This bracket ties a drone's plastic seed hopper to a short stay that props it from below. Take as datum the middle of its seat on the hopper's flat sloping wall, which is 3 mm thick: two M4 screws pass through the wall 15 mm to either side of it. The stay is a 3 mm plate centred on the mid-plane between those screws, and its M4 bolt runs parallel to the line of the screws, 12.3 mm off the wall and 0.4 mm down the slope. The stay pushes toward the wall with about 70 N, seed dust and splashes are usual, and 100 brackets are needed a year.

The thin hopper wall is the weak partner here, so the bracket spreads its load. A base of 44 × 26 mm brings 70 N down to about 0.06 MPa on the wall. It is 3 mm thick, with a 4.5 mm hole for each screw.

A single lug stands beside the mid-plane. Its face lies 1.5 mm off, so the 3 mm stay rests flat against it and stays centred. The lug is 8 mm thick, which keeps the bolt square in soft material. It leaves the screw heads on both sides free for a driver until the stay is bolted on. The nut and the end of the stay's bolt then stand over the head on the lug's side, so the bracket's two screws are tightened first.

Round the bolt the lug has a 7 mm radius, and it widens to 21.6 mm at its root on the base, along the slope, because the bolt sits off the wall and any side push bends it there.

The piece is sintered in PA12, since 100 a year do not justify a mould.

CAD program (build123d, mm):

```python
"""Stay bracket."""

from build123d import *

CLEAR = {3: 3.4, 4: 4.5, 5: 5.5, 6: 6.6}  # clearance holes by screw size
HOPPER_X = (22, 320)
HOPPER_SLOPE = [(HOPPER_X[0], 599), (236, 440)]
BRACKET_T = 3
BRACKET_PITCH = 30
STAY_HEAD = (140, 496)
STAY_T = 3
STAY_LUG_T = 8
UP = (0, 0, 1)
CUT = Mode.SUBTRACT


def at(point, z=UP, x=None):
    """A place with its z axis along z."""
    return Plane(origin=point, z_dir=z, x_dir=x).location


def level(z):
    return Plane.XY.offset(z)


def lengthwise(x):
    """The plane of y and z at x."""
    return Plane.YZ.offset(x)


def outline(points, radius=0, inset=0, plane=Plane.XY):
    """A polygon, drawn in by inset, with rounded corners."""
    with BuildSketch() as sketch:
        Polygon(*points, align=None)
        if inset:
            offset(amount=-inset, kind=Kind.INTERSECTION)
        if radius:
            fillet(sketch.vertices(), radius)
    return plane * sketch.sketch


def oblong(x, y, radius=0, plane=Plane.XY):
    """A rectangle over the ranges x and y."""
    return outline([(x[0], y[0]), (x[1], y[0]), (x[1], y[1]), (x[0], y[1])], radius, plane=plane)


def about(middle, size):
    return middle - size / 2, middle + size / 2


def discs(d, centres, plane=Plane.XY):
    with BuildSketch() as sketch:
        with Locations(*centres):
            Circle(d / 2)
    return plane * sketch.sketch


def block(x, y, z, radius=0, mode=Mode.ADD):
    """A box over three ranges, with rounded upright edges."""
    extrude(oblong(sorted(x), sorted(y), radius, level(min(z))), abs(z[1] - z[0]), dir=UP, mode=mode)


def posts(d, centres, plane, length, mode=Mode.ADD):
    """Round bosses or holes from a plane along its normal."""
    extrude(discs(d, centres, plane), length, dir=plane.z_dir, mode=mode)


SIDES = (-1, 1)


def on_floor(x, y):
    """A place under the right hopper's sloping floor: x points down the slope, z off it."""
    (x0, z0), (x1, z1) = HOPPER_SLOPE
    return at((x, y, z0 + (z1 - z0) * (x - x0) / (x1 - x0)), (z1 - z0, 0, x0 - x1), (x1 - x0, 0, z1 - z0))


STAY_SEAT = on_floor(STAY_HEAD[0] + 7, 0) * Rot(0, 0, 90)


def bracket_eyes(z):
    return [(side * BRACKET_PITCH / 2, z) for side in SIDES]


eye = (STAY_SEAT.inverse() * Pos(STAY_HEAD[0], (STAY_T + STAY_LUG_T) / 2, STAY_HEAD[1])).position
with BuildPart() as part:
    block(about(0, BRACKET_PITCH + 14), about(0, 26), (0, BRACKET_T), 4)
    with BuildSketch(lengthwise(eye.X)):
        with Locations((eye.Y, eye.Z)):
            Circle(7)
        Polygon((-12, 0), (12, 0), (eye.Y + 7, eye.Z), (eye.Y - 7, eye.Z), align=None)
    extrude(amount=STAY_LUG_T / 2, both=True)
    posts(CLEAR[4], [(eye.Y, eye.Z)], lengthwise(eye.X - STAY_LUG_T / 2), STAY_LUG_T, CUT)
    posts(CLEAR[4], bracket_eyes(0), level(0), BRACKET_T, CUT)

result = part.part
```
